The last gear of a mini servo and its output shaft, carrying the control horn. Peak torque is 1.4 N m for seconds. Needed: 3,000 a year. Heights in mm from the lower bearing's underside.

- Bearings: 4 x 8 x 2 at 0; 6 x 10 x 2.5 at 10.9, passed over the horn end. Leave 0.05 float.
- Shaft seal, 6 mm bore, between 13.4 and 14.4.
- Driving pinion: 10 teeth, module 0.4, 20°, shift +0.7, tip 5.25, at 8.45 centres, height 4.9 to 8.6. Reduction 3.2.
- A 10.3 mm wheel on the pinion's axis starts at 8.6.
- Horn: 25-tooth, 5.9 mm spline, socket 3 deep; M3 screw. The case ends at 14.9.
- Sensor shaft from below: 2.2 mm, slit so that it springs, flat 0.5 from its axis, reaching 1.9; no play, one position only.
- Hold a 2 x 6 mm stop pin at radius 4.35, down to 2.45, on the flat's side.

A 25-tooth spline of 5.9 mm is finer than a module 0.3 hob can cut, and the sensor needs a blind D socket. Metal injection moulding forms both. The bearing seats and wheel are then machined true to each other, and the 16MnCr5 is case-hardened and ground.

The 3.2 reduction gives 32 teeth. A shift of −0.57 fits them to the centres, and the 3.5 mm face stays inside the pinion's length. Above it the hub is 6.4 mm, which clears the neighbouring wheel by 0.1 mm and still shoulders the upper bearing.

The spline's grooves run out on a taper that leads bearing and seal onto the 6 mm seat. At the spline root, round the M3 hole, 1.4 N m gives about 53 MPa of shear.

The socket is 0.04 mm tight across the flat only, which removes play. The stop pin gets a 2.03 mm hole through the wheel, for bonding.

The model, in CadQuery:

```python
"""Output gear. Its z = 0 is the lower bearing's underside; the constants in _Z are heights above the case's underside, 14.6 lower."""

import math
import cadquery as cq

LEAD_IN = 0.3
HALF_LEAD_IN = 0.15
WHEEL_4 = (0.4, 32, -0.57, 13.2, 0.008)  # module, teeth, shift, tip_d, thinned: what each tooth gives to the backlash
PRESSURE_ANGLE = 20
FACE_4 = 3.5
WHEEL_4_Z = 19.55
SPLINE_TEETH, SPLINE_D, SPLINE_ROOT_D, SPLINE_LAND = 25, 5.9, 5.3, 0.1  # 25T servo spline, 5.9 mm
SPLINE_Z = 29.2
RUN_OUT_L = 1.1
SPLINE_TOP_Z = 33.7
SPLINE_EDGE = 0.35
HORN_SCREW_D, HORN_SCREW_P, HORN_THREAD_L, HORN_DRILL_L, HORN_SINK_D = 3, 0.5, 5, 10, 3.5  # M3 horn screw
UPPER_BEARING, LOWER_BEARING, UPPER_BEARING_Z, LOWER_BEARING_Z = (6, 10, 2.5), (4, 8, 2), 25.5, 14.6  # MR106 and MR84
OUTPUT_FLOAT = 0.05
HUB_D, SPIGOT_D = 6.4, 4.7
KEY_D = 2.2
KEY_FLAT = 0.5
KEY_PRESS = 0.04
SOCKET_L = 2.4
STOP_D = 2
STOP_R = 4.35
BOND_PLAY = 0.03


def level(z):
    return cq.Workplane("XY", origin=(0, 0, z))


def polar(radius, angle):
    return (radius * math.cos(angle), radius * math.sin(angle))


def flank(gear):
    """Radius and half angle of a tooth from root to tip: an involute, and below its base circle the flare that the hob's corner leaves."""
    module, teeth, shift, tip_d, thinned = gear
    pressure, pitch_r, root_r = math.radians(PRESSURE_ANGLE), module * teeth / 2, module * (teeth - 2.5 + 2 * shift) / 2
    base_r = pitch_r * math.cos(pressure)
    involute = lambda a: math.tan(a) - a
    half = (math.pi / 2 + 2 * shift * math.tan(pressure) - thinned / module) / teeth + involute(pressure)
    corner = module * (math.pi / 4 - 1.25 * math.tan(pressure))
    flare = lambda r: math.pi / teeth - math.acos(root_r / r) + (math.sqrt(r**2 - root_r**2) - corner) / pitch_r
    points = [(r, flare(r)) for r in (root_r, (3 * root_r + base_r) / 4)]
    last = math.sqrt((tip_d / 2 / base_r) ** 2 - 1)
    points += [(base_r * math.hypot(1, roll), half - involute(math.atan(roll))) for roll in (0, last / 2, last)]
    return points


def gear_plan(gear, z):
    """Spur teeth, the first on +x."""
    side, teeth = flank(gear), gear[1]
    pitch = 2 * math.pi / teeth
    (root_r, root_a), tip_r = side[0], side[-1][0]
    plan = level(z).moveTo(*polar(root_r, -root_a))
    for at in (k * pitch for k in range(teeth)):
        rising, falling = ([polar(r, at + way * a) for r, a in side] for way in (-1, 1))
        points = rising + [polar(tip_r, at)] + falling[::-1]
        points += [polar(root_r, at + pitch / 2), polar(root_r, at + pitch - root_a)]
        for k in range(1, len(points), 2):
            plan = plan.threePointArc(points[k], points[k + 1])
    return plan.close()


def output_steps():
    """Diameter and upper end of each step of the output gear, from its lower end."""
    steps = [(LOWER_BEARING[0], LOWER_BEARING_Z + LOWER_BEARING[2]), (SPIGOT_D, WHEEL_4_Z), (WHEEL_4[3], WHEEL_4_Z + FACE_4), (HUB_D, UPPER_BEARING_Z - OUTPUT_FLOAT),
             (UPPER_BEARING[0], SPLINE_Z), (SPLINE_D, SPLINE_TOP_Z)]
    return [(d, z - LOWER_BEARING_Z) for d, z in steps]


def key_plan(z, grow=0.0):
    r, x = KEY_D / 2 + grow, KEY_FLAT - KEY_PRESS + grow
    y = math.sqrt(r**2 - x**2)
    return level(z).moveTo(x, y).threePointArc((-r, 0), (x, -y)).close()


def spline_plan(z):
    """V teeth with a narrow land at crest and root."""
    pitch, crest, root = 2 * math.pi / SPLINE_TEETH, SPLINE_LAND / SPLINE_D, SPLINE_LAND / SPLINE_ROOT_D
    tooth = [(SPLINE_ROOT_D, root - pitch / 2), (SPLINE_D, -crest), (SPLINE_D, crest), (SPLINE_ROOT_D, pitch / 2 - root)]
    return level(z).polyline([polar(d / 2, k * pitch + a) for k in range(SPLINE_TEETH) for d, a in tooth]).close()


def run_out(z):
    """The spline's grooves run out on a taper, which leads bearing and ring onto the shaft."""
    return cq.Solid.makeCone(UPPER_BEARING[0] / 2, SPLINE_ROOT_D / 2 - SPLINE_LAND / 2, RUN_OUT_L, cq.Vector(0, 0, z))


def cut_socket(part):
    """Cuts the socket for the sensor's shaft, from z = 0."""
    mouth = cq.Solid.makeLoft([key_plan(0, LEAD_IN).val(), key_plan(LEAD_IN).val()], True)
    return part.cut(key_plan(0).extrude(SOCKET_L)).cut(cq.Workplane(obj=mouth))


journal, spigot, wheel, hub, seat, spline = output_steps()
top = spline[1]
spline_l = top - seat[1]
edge_r = SPLINE_D / 2 - SPLINE_EDGE
splined = (
    spline_plan(seat[1])
    .extrude(spline_l)
    .intersect(cq.Workplane(obj=cq.Solid.makeCone(edge_r + spline_l, edge_r, spline_l, cq.Vector(0, 0, seat[1]))))
    .union(cq.Workplane(obj=run_out(seat[1])))
)
stop_d = STOP_D + BOND_PLAY
toothed = (
    gear_plan(WHEEL_4, spigot[1])
    .extrude(wheel[1] - spigot[1])
    .faces("<Z")
    .workplane(origin=(STOP_R, 0, 0))
    .cskHole(stop_d, stop_d + 2 * HALF_LEAD_IN, 90)
)
gear = level(0).circle(journal[0] / 2).extrude(journal[1]).faces("<Z").edges().chamfer(LEAD_IN)
for (d, z1), z0 in ((spigot, journal[1]), (hub, wheel[1]), (seat, hub[1])):
    gear = gear.union(level(z0).circle(d / 2).extrude(z1 - z0))
gear = (
    gear.union(toothed)
    .union(splined)
    .faces(">Z")
    .workplane(origin=(0, 0, 0))
    .hole(HORN_SCREW_D - HORN_SCREW_P, HORN_DRILL_L)
    .faces(">Z")
    .workplane(origin=(0, 0, 0))
    .cskHole(HORN_SCREW_D, HORN_SINK_D, 90, HORN_THREAD_L)
)

result = cut_socket(gear)
```
